Above the drone's camera we need one part that keeps the camera and its servo in place and carries the GPS receiver. Origin on the camera's tilt axis, on the centreline; y rearward, z up.

The camera has a radius of 6.7 mm. Its trunnions, 4.6 mm in diameter, lie in upright slots 4.8 mm wide that are open at the top. The slots are in cheeks from x = ±7.1 to ±8.7, which end at z = 4. The servo lies loose in a cradle, from x = −8.5 to 6 and y = 9.9 to 26, with its top at z = 4.15. The tilt gears turn beside the cheek on the +x side, from x = 9.2 to 11.8, and reach z = 7.7. Gear force at peak torque is 4.3 N.

Two posts at (±12.8, 25.5) end at z = 8.5 and take thread-forming screws, 1.7 x 6. The GPS unit is 22 mm square, weighs 9 g and faces the sky, centred at y = 13. The camera must not rattle in its slots. 60,000 a year, used outdoors but under cover.

Everything to be held lies below one level, so a flat plate with ribs underneath does it in one ABS moulding. The plate is 1.3 mm thick and rests on the two posts, with a screw in each.

Two short ribs, 4.7 mm wide, enter the trunnion slots and stop 0.1 mm above the trunnions. They close the bearings, so the 4.3 N of gear force can't lift the camera out. Two more ribs reach z = 4.15 and keep the servo down in its cradle. A long rib on each side stiffens the plate between the screws and the trunnions, since both screws are at the rear.

The plate's underside is 1.8 mm above the camera. A 2.5 mm foam pad stuck there is squeezed by 0.7 mm and takes up the bearing play.

The top is left flat and 22 mm wide for the GPS, which is taped on. The plate widens to 31.2 mm only at the screws.

CAD program (FreeCAD, mm):

```python
"""Servo bracket, in the drone's coordinates: the camera's tilt axis is at y = -86, z = 23.7."""

import math
import FreeCAD as App
import Part
from FreeCAD import Vector

RIB = 1.2
RIB_DRAFT = 0.7
CLEAR_D = 2.1
TILT_Y = -86
TILT_Z = 23.7
TRUNNION_D = 4.6
CHEEK_X = 7.2
MODULE = 0.7
GEAR_TEETH = 20
SERVO_Y = TILT_Y + MODULE * GEAR_TEETH
SERVO_L = 16.2
SERVO_W = 8.3
BRACKET_Z, BRACKET_SCREWS = 32.2, [(12.8, -60.5), (-12.8, -60.5)]
GPS_W = 22


def lean(height, degrees):
    return height * math.tan(math.radians(degrees))


def whole(half):
    """A symmetric outline from its +x half, anticlockwise."""
    return [*half, *[(-p[0], *p[1:]) for p in reversed(half) if p[0]]]


def outline(corners, z=0, inset=0):
    """A wire through anticlockwise corners (x, y, radius), with its sides moved in by inset."""
    count = len(corners)
    points = [Vector(c[0], c[1], z) for c in corners]
    ways = [(points[(k + 1) % count] - points[k]).normalize() for k in range(count)]
    turns = []
    for k, corner in enumerate(corners):
        a, b = ways[k - 1], ways[k]
        sine = a.cross(b).z
        tip = points[k] + (b - a) * (inset / sine)
        radius = corner[2] - math.copysign(1, sine) * inset
        half = math.acos(a.dot(b)) / 2
        run = radius * math.tan(half)
        middle = tip + (b - a).normalize() * (radius * (1 / math.cos(half) - 1))
        turns.append([tip - a * run, middle, tip + b * run])
    edges = []
    for turn, following in zip(turns, turns[1:] + turns[:1]):
        edges.append(Part.Arc(*turn).toShape())
        edges.append(Part.makeLine(turn[-1], following[0]))
    return Part.Wire(edges)


def prism(corners, z0, z1, draft=RIB_DRAFT):
    """A drafted prism: corners hold at z0, and it narrows toward z1."""
    return Part.makeLoft([outline(corners, z0), outline(corners, z1, lean(abs(z1 - z0), draft))], True, True)


def block(xs, ys, z0, z1, draft=RIB_DRAFT):
    """A drafted block or rib between two x and two y, which hold at z0; it narrows down to z1."""
    (x0, x1), (y0, y1) = sorted(xs), sorted(ys)
    height = z0 - z1
    inset = lean(height, draft)
    # A wedge narrows along its y, which is turned to point down
    wedge = Part.makeWedge(x0, 0, y0, y0 + inset, x0 + inset, x1, height, y1, y1 - inset, x1 - inset)
    wedge.Placement = App.Placement(Vector(0, 0, z0), App.Rotation(Vector(1, 0, 0), -90))
    return wedge


def span(middle, size):
    return middle - size / 2, middle + size / 2


def make_servo_bracket():
    """Holds the servo in its cradle, closes the trunnions' bearings and carries the GPS module."""
    servo_y, top = SERVO_Y + (SERVO_L - SERVO_W) / 2, BRACKET_Z + RIB + 0.1
    x, y = BRACKET_SCREWS[0]
    bracket = prism(whole([(x + 2.8, y + 2.6, 2), (x + 2.8, y - 3.5, 2), (GPS_W / 2, y - 8, 2), (GPS_W / 2, TILT_Y - 3.2, 2)][::-1]), BRACKET_Z, top, 1)
    for side in (1, -1):
        cheek = (side * (CHEEK_X + 0.05), side * (CHEEK_X + 1.3))
        for rib in (
            block(cheek, span(TILT_Y, TRUNNION_D + 0.1), BRACKET_Z, TILT_Z + TRUNNION_D / 2 + 0.1),
            block(cheek, (TILT_Y, y + 1), BRACKET_Z, TILT_Z + SERVO_W / 2 + 0.6),
            block(span(side * 4.5, RIB), span(servo_y, 12), BRACKET_Z, TILT_Z + SERVO_W / 2),
        ):
            bracket = bracket.fuse(rib).removeSplitter()
    for hole_x, hole_y in BRACKET_SCREWS:
        bracket = bracket.cut(Part.makeCylinder(CLEAR_D / 2, top - BRACKET_Z, Vector(hole_x, hole_y, BRACKET_Z)))
    return bracket


result = make_servo_bracket()
Part.show(result)
```
